When the handle of a circuit breaker is pulled, a link swings a stop into the path of a crank on the closing camshaft, and this arm passes the link's motion to the stop's 12 mm shaft. The link is 4 mm thick and moves its end through 22 mm, which must turn the shaft by 24°; its 8 mm pin has a grip of 16.6 mm for link, arm and play together. The crank's blow passes through the stop shaft's axis and spares the arm, which sees only friction and inertia, at most 100 N at the pin, in 2,000 breakers a year.

Travel sets the length: 22 mm over 24° asks for 22 / 0.42 = 52 mm between the eyes. The pin's grip sets the thickness, since 16.6 mm less the link's 4 mm leaves room for 12 mm of plate and 0.6 mm of play.

That thickness is also useful at the shaft, where a 4 mm cross pin goes through the middle of the edge with 4 mm of steel on each side. The pin carries 100 N × 52 mm / 12 mm = 433 N on each shear face, or 34 MPa. Its hole runs nearly square to the arm, so a drill reaches it past the arm.

The shape is a plain taper from a 20 mm hub to a 16 mm end, laser-cut from S355. Both eyes are reamed, because play there would shift the stop. Zinc protects it.

The model, in FreeCAD:

```python
"""Prop arm."""

import math

import FreeCAD as App
import Part
from FreeCAD import Vector


def polar(radius, angle, about=Vector(0, 0, 0)):
    return about + Vector(radius * math.cos(math.radians(angle)), radius * math.sin(math.radians(angle)), 0)


def heading(start, end):
    return math.degrees(math.atan2(end.y - start.y, end.x - start.x))


PIN_D = 8
AXLE_D = 12
SECTOR_T = 12
PROP_ARM = 52
PROP_ARM_AT = 162
PROP_PIN_AT = 70


def lever(hub, end):
    """Round ends (centre, radius), each tied to the hub by its tangents."""
    (hub_centre, hub_radius), (centre, radius) = hub, end
    way = heading(hub_centre, centre)
    spread = math.degrees(math.acos((hub_radius - radius) / (centre - hub_centre).Length))
    hub_low = polar(hub_radius, way - spread, hub_centre)
    hub_high = polar(hub_radius, way + spread, hub_centre)
    end_low = polar(radius, way - spread, centre)
    end_high = polar(radius, way + spread, centre)
    outline = Part.Wire([
        Part.LineSegment(hub_low, end_low).toShape(),
        Part.Arc(end_low, polar(radius, way, centre), end_high).toShape(),
        Part.LineSegment(end_high, hub_high).toShape(),
        Part.Arc(hub_high, polar(hub_radius, way + 180, hub_centre), hub_low).toShape(),
    ])
    return Part.Face(outline)


def cross_holes(heights, diameter, angle=0):
    """Holes for cross pins, through the z axis."""
    return [Part.makeCylinder(diameter / 2, 120, polar(-60, angle, Vector(0, 0, z)), polar(1, angle)) for z in heights]


O = Vector(0, 0, 0)

end = polar(PROP_ARM, PROP_ARM_AT)
arm = lever((O, 10), (end, 8)).extrude(Vector(0, 0, SECTOR_T))
arm = arm.cut(Part.makeCylinder(AXLE_D / 2, SECTOR_T, O))
arm = arm.cut(Part.makeCylinder(PIN_D / 2, SECTOR_T, end))
arm = arm.cut(cross_holes([SECTOR_T / 2], 4, PROP_PIN_AT))

result = arm
Part.show(result)
```
